A lifting eye sits on top of a 324 mm underwater hull whose pressure wall may not be drilled. Two bands hold it; design the band.

It lies on a rubber liner, 35 mm wide and 3 mm thick, that should end up squeezed to 2.3 mm. The eye is a 6 mm plate standing upright on the hull's centre plane. Two M6 bolts cross it, 16 and 32 mm above the hull, and 8 mm pads back the band's ends down into their bends. On the belly a plastic strip leaves a passage 37 mm wide and 5.3 mm high, measured from the hull.

The band can slide on over the hull's end before the sections are joined. Hoisting pulls it up with 1.7 kN. At 600 m the hull's radius shrinks by 0.2 mm, and the grip must last. Hands and slings touch it; salt water throughout. 24 a year.

Because it can slide on from the hull's end, one strip does the job, with a single closing point at the eye. It is quarter-hard stainless 316, laser-cut flat with its length along the sheet's rolling direction, then rolled and bent.

The strip is 35 mm wide, like the liner, and 2.5 mm thick. On the squeezed liner its outside lies 4.8 mm off the hull and clears the belly passage by 0.5 mm. Each side carries 0.85 kN. Across a bolt hole, (35 − 6.6) × 2.5 = 71 mm² remain, so the hoist's straight pull makes only 12 MPa there. The bend is the weak spot: the strip leaves it level while the lug is pulled straight up, and only the liner's squeeze holds the strip down. With rubber of about 4 MPa the liner gives 4 × 35 / 3 = 47 N/mm per mm of strip, and the strip's second moment is 35 × 2.5³ / 12 = 46 mm⁴, so the bending spreads over about (4 × 193,000 × 46 / 47)^¼ = 29 mm. The moment is 850 × 29 / 2 = 12,300 N mm, which over 35 × 2.5² / 6 = 36 mm³ makes about 340 MPa. Squeezing the liner by 0.7 mm takes a draw of about 47 × 0.7 × 164 = 5,400 N along the strip, which over 35 × 2.5 mm adds 62 MPa, so the bend sees about 400 MPa. Soft 316 yields at about 220 MPa: its bend would take a set under the full pull and the grip would ease. So the strip is quarter-hard, with a yield of at least 500 MPa, 1.25 times what the bend sees.

Both ends turn up into lugs 42 mm high, with a 3 mm bend that the pads can fill. That is 1.2 times the thickness, which quarter-hard strip takes when it is bent across its rolling direction. Each lug stands 0.7 mm clear of the eye plate, so the bolts have travel to draw the band tight. With the liner squeezed by 0.7 mm, a hull that shrinks by 0.2 mm still leaves it gripping.

The long cut edges are chamfered by 0.4 mm for hands and slings.

The model, in build123d:

```python
"""Front band. One strip; its bolts draw the lugs toward the eye plate. x runs along the hull and z up from its axis; LUG_H and LUG_BOLT_Z count from its surface."""

import math
from dataclasses import dataclass
from build123d import *

HULL_D = 324
HULL_R = HULL_D / 2
BAND_W = 35
BAND_T = 2.5  # quarter-hard 316: the hoist and the draw make 400 MPa at the bend
BAND_BEND = 3
EYE_T = 6
LUG_H = 42
LUG_BOLT_Z = (16, 32)
DRAW_GAP = 0.7
BAND_EDGE = 0.4
LINER_T, LINER_SQUEEZE = 3, 0.7  # at full depth the hull gives 0.2 of it back
BAND_R = HULL_R + LINER_T - LINER_SQUEEZE
METRIC = {3: (0.5, 3.4, 5.5), 4: (0.7, 4.5, 7), 5: (0.8, 5.5, 8.5), 6: (1, 6.6, 10), 8: (1.25, 9, 13), 12: (1.75, 13.5, 18), 16: (2, 17.5, 24)}
SUNK = 0.3  # how far a countersunk head lies under its face


def port(x, y, z):
    return Pos(x, y, z) * Rot(90, 0, 0)


def starboard(x, y, z):
    return Pos(x, y, z) * Rot(-90, 0, 0)


def polar(r, clock):
    """y and z at that radius and clock."""
    return -r * math.sin(math.radians(clock)), r * math.cos(math.radians(clock))


def outline(points, plane=Plane.XY):
    with BuildSketch(plane) as sketch:
        with BuildLine():
            Polyline(*points, close=True)
        make_face()
    return sketch.sketch


@dataclass
class Holes:
    """Like holes. Each place lies on the surface, its z pointing out of the work. A thread is drawn at its major diameter."""

    places: list
    d: float
    depth: float
    through: bool = False
    pitch: float = 0
    sink: float = 0
    counter: tuple = ()
    reamed: bool = False

    @property
    def drill_d(self):
        return round(self.d - self.pitch, 1)

    @property
    def drill_depth(self):
        return self.depth + (0 if self.through else 2 * self.pitch)

    def profile(self):
        r, core = self.d / 2, self.drill_d / 2
        if self.sink:
            mouth = [(1, self.sink / 2 + 1), (r - self.sink / 2, r)]
        elif self.counter:
            mouth = [(0.5, self.counter[0] / 2), (-self.counter[1], self.counter[0] / 2), (-self.counter[1], r)]
        else:
            mouth = [(0.5, r)]
        if self.through:
            return [(mouth[0][0], 0), *mouth, (-self.depth - 0.5, r), (-self.depth - 0.5, 0)]
        run_out = [(-self.depth, core), (-self.drill_depth, core)] if self.pitch else []
        return [(mouth[0][0], 0), *mouth, (-self.depth, r), *run_out, (-self.drill_depth - 0.6 * core, 0)]


def clearance(m, places, depth, sunk=False, counter=()):
    return Holes(places, METRIC[m][1], depth, True, sink=2.24 * m + 2 * SUNK if sunk else 0, counter=counter)


def drill(*patterns):
    """Cuts the holes in the piece being built."""
    for holes in patterns:
        bit = Solid.revolve(outline(holes.profile(), Plane.ZX).face(), 360, Axis.Z)
        with Locations(*holes.places):
            add(bit, mode=Mode.SUBTRACT)


def lug_angle(gap):
    """How far round the hull from the seam a band leaves it, for a lug that stands gap off the middle."""
    return math.degrees(math.asin((gap + BAND_T + BAND_BEND) / (BAND_R + BAND_T + BAND_BEND)))


def lug_line(gap, high, side, top=1):
    """The mid-line of a band's end in (y, z): the lug's tip, its root, and where the bend meets the hull."""
    y, angle = side * (gap + BAND_T / 2), lug_angle(gap)
    root = (BAND_R + BAND_T + BAND_BEND) * math.cos(math.radians(angle))
    land = polar(BAND_R + BAND_T / 2, angle)
    return (y, top * (HULL_R + high)), (y, top * root), (-side * land[0], top * land[1])


def band(first, last, middle):
    """Sweeps the strip from one lug round the hull to the other."""
    with BuildLine(Plane.YZ) as path:
        for tip, root, land in (first, last):
            lug = Line(tip, root)
            TangentArc(root, land, tangent=lug % 1)
        ThreePointArc(first[2], middle, last[2])
    with BuildSketch(Plane((0, *first[0]))) as strip:
        Rectangle(BAND_W, BAND_T)
    swept = sweep(strip.sketch, path.wire())
    chamfer(swept.faces().filter_by(Axis.X).edges(), BAND_EDGE)


FRONT_GAP = EYE_T / 2 + DRAW_GAP
FRONT_BAND_HOLES = [clearance(6, [face(0, side * (FRONT_GAP + BAND_T), HULL_R + z) for z in LUG_BOLT_Z for face, side in ((port, -1), (starboard, 1))], BAND_T)]

with BuildPart() as strap:
    band(lug_line(FRONT_GAP, LUG_H, -1), lug_line(FRONT_GAP, LUG_H, 1), (0, -BAND_R - BAND_T / 2))
    drill(*FRONT_BAND_HOLES)

result = strap.part
```
